Two longitudinal members stiffen the chassis of a 55 kg robot with 650 mm between its axles. This is one of them, and the same piece must serve left and right.

Positions along it, in mm from its middle, forward positive:
- Floor panel and lid below, M5: −246, −130, −42, 68, 140, 244.
- Brackets and valves above, M5: −260, −232, 3, 48, 156, 204, 260.
- Compressor mounts above, M6 studs 18 long: −194, −66.
- A cross bar above is bolted right through with M5: 95, 121.
- The floor panel turns up at both ends. Its inner faces are at ±281, with a bend radius of 5.
- A 120 mm wide battery stands between the two members, whose centre lines are 147 apart.
- Bending: 32 N m at mid-length.

Ten a year, indoors, on wet floors.

The piece is a straight beam full of threads, so I saw it from 6061 flat bar and drill it on the mill. Solid bar gives every screw full thread, which a thin tube wouldn't.

The section is 15 wide and 25 high. The weakest place is a through M6 hole: (15 − 6) × 25²/6 = 938 mm³, so 32 N m gives 34 MPa against a yield of about 275.

The height also suits the threads. The M6 holes take 20 mm of thread for the 18 mm studs. M5 holes from above are drilled 15 deep and from below 14. Together that is more than 25, but no two lie opposite each other.

At 550 mm long it ends at ±275, 1 mm short of where the floor's bends begin, so it lies flat. All holes are on the centre line, which makes one piece fit both sides. It stands 6 mm clear of the battery.

CAD program (FreeCAD, mm):

```python
"""Rail."""

import FreeCAD as App
import Part
from FreeCAD import Vector

AXLE_Y = 325
SIDES = (-1, 1)
DRUM_Y = -130
BLOCK_S = 80
TRAY_T = 4
TRAY_Y = AXLE_Y - BLOCK_S / 2
RAIL_W = 15
RAIL_H = 25
RAIL_L = 550
RAIL_SCREWS = (-246, -130, -42, 68)
KNEE_OUT = 21
KNEE_Y = TRAY_Y - TRAY_T
BAR_Y = 108
BAR_SCREWS = (-13, 13)
FOOT_SCREW = 18
BULKHEAD_Y = -15
BOARD_PANEL_Y = -250
LID_SCREWS = (140, 244)
STRAP_Y = 180
STRAP_SCREWS = (-24, 24)
BUFFER_Y = 64
BUFFER_STUD = 18
VALVES_Y = 36
VALVE_SCREW_Y = 12
Z = Vector(0, 0, 1)
COARSE = {3: 0.5, 4: 0.7, 5: 0.8, 6: 1, 8: 1.25, 10: 1.5}
CLEAR = {3: 3.4, 4: 4.5, 5: 5.5, 6: 6.6, 8: 9}


def drilled(at, along, d, depth):
    """The cutters of a drilled hole with its point."""
    return [Part.makeCylinder(d / 2, depth, at, along),
            Part.makeCone(d / 2, 0, 0.3 * d, at + along * depth, along)]


def tapped(at, along, size, thread, depth=None):
    """The cutters of a tapped hole, its thread at the major diameter; size is a metric coarse thread's diameter."""
    pitch = COARSE[size]
    return (drilled(at, along, round(size - pitch, 1), depth or thread + 4 * pitch)
            + [Part.makeCylinder(size / 2, thread, at, along)])


RAIL_TOPS = [BOARD_PANEL_Y + FOOT_SCREW, BULKHEAD_Y + FOOT_SCREW, VALVES_Y + VALVE_SCREW_Y, *[STRAP_Y + y for y in STRAP_SCREWS]]
RAIL_HOLES = ([tapped(Vector(0, y, 0), Z, 5, 11) for y in RAIL_SCREWS + LID_SCREWS]
              + [tapped(Vector(0, y, RAIL_H), -Z, 5, 12) for y in RAIL_TOPS + [end * (KNEE_Y - KNEE_OUT) for end in SIDES]]
              + [tapped(Vector(0, DRUM_Y + end * BUFFER_Y, RAIL_H), -Z, 6, BUFFER_STUD + 2, RAIL_H + 1) for end in SIDES]
              + [drilled(Vector(0, BAR_Y + y, RAIL_H), -Z, CLEAR[5], RAIL_H + 1) for y in BAR_SCREWS])

rail = Part.makeBox(RAIL_W, RAIL_L, RAIL_H, Vector(-RAIL_W / 2, -RAIL_L / 2, 0))
for hole in RAIL_HOLES:
    for cutter in hole:
        rail = rail.cut(cutter)

result = rail.removeSplitter()
Part.show(result)
```
